Behind this cover sit the electrics and the hydraulic pack of a small greenhouse carrier. It comes off for service and otherwise keeps out dust and dripping water.

The opening is 320 wide and 595 high, in a flat sheet frame. Around it the frame offers 28 mm at the sides, 30 below and 45 above. A sponge seal, 2.2 mm thick when free, lies on the frame and should be squeezed by about a third.

Seen from behind, with the opening's middle as datum, two hand knobs of the hydraulic pack must stay usable from outside. They are at x -56 and -110, both 122.5 below the middle. Their bodies are 32 in diameter and go through rubber grommets made for 40 mm holes.

The electrics shed about 60 W, and sun adds 110 W. The console has 0.8 m² of sheet in all, in air up to 40 °C.

First the heat, because vents would let in dust. 170 W over 0.8 m² at about 11 W/m²K gives a rise of 19 K, so the sheet reaches some 59 °C on the hottest day. The electrics' own 60 W must first get from the inside air into the sheet, at about the same 11 W/m²K, which adds 7 K: some 66 °C inside. I accept that on condition that everything electrical in there is rated for 70 °C, and leave the door closed.

It is a flat piece of 1.9 mm DC01, laser-cut and powder coated, 374 x 649. It laps the opening by 27 all round, which just fits the frame's sides. The corners have 10 mm radii.

Thin sheet bows between its screws and would relax the seal, so there are fourteen, 120 to 140 apart, 16 outside the opening. Their 7 mm holes suit M6 screws into rivet nuts in the frame. The nuts' 1.5 mm heads act as stops: the door is drawn down onto them, and the 2.2 mm sponge is squeezed by a third however hard someone tightens.

Two 40 mm holes take the knobs' grommets.

The part in CadQuery (millimetres):

```python
"""Console door. It has no vents: the console's 0.8 m2 of sheet shed 60 W, and 110 W of sun, at a rise of 19 K, with the air inside 7 K warmer still"""

import cadquery as cq

SIDES = (1, -1)  # right, left, seen from behind
T_SKIN = 1.9
GROMMET_HOLE = 40
DOOR_W = 320
DOOR_LOW = 515
DOOR_TOP = 1110
DOOR_LAP = 27
DOOR_LAND = 16
DOOR_Z = (DOOR_LOW + DOOR_TOP) / 2
DOOR_SCREWS = [(s * (DOOR_W / 2 + DOOR_LAND), DOOR_Z + 140 * k) for s in SIDES for k in range(-2, 3)]
DOOR_SCREWS += [(s * 60, z) for s in SIDES for z in (DOOR_LOW - DOOR_LAND, DOOR_TOP + DOOR_LAND)]
PACK_X = 83
PACK_Z = 690
KNOB_SPAN = 54


def door_outline(hole):
    """Door and gasket, about their middle."""
    return (
        cq.Sketch()
        .rect(DOOR_W + 2 * DOOR_LAP, DOOR_TOP - DOOR_LOW + 2 * DOOR_LAP)
        .vertices()
        .fillet(10)
        .reset()
        .push([(x, z - DOOR_Z) for x, z in DOOR_SCREWS])
        .circle(hole / 2, mode="s")
        .reset()
    )


door = (
    cq.Workplane("XY")
    .placeSketch(door_outline(7))
    .extrude(T_SKIN)
    .faces(">Z")
    .workplane(origin=(0, 0, 0))
    .pushPoints([(s * KNOB_SPAN / 2 - PACK_X, PACK_Z - DOOR_Z) for s in SIDES])
    .hole(GROMMET_HOLE)  # for the pack's two knobs
)

result = door
```
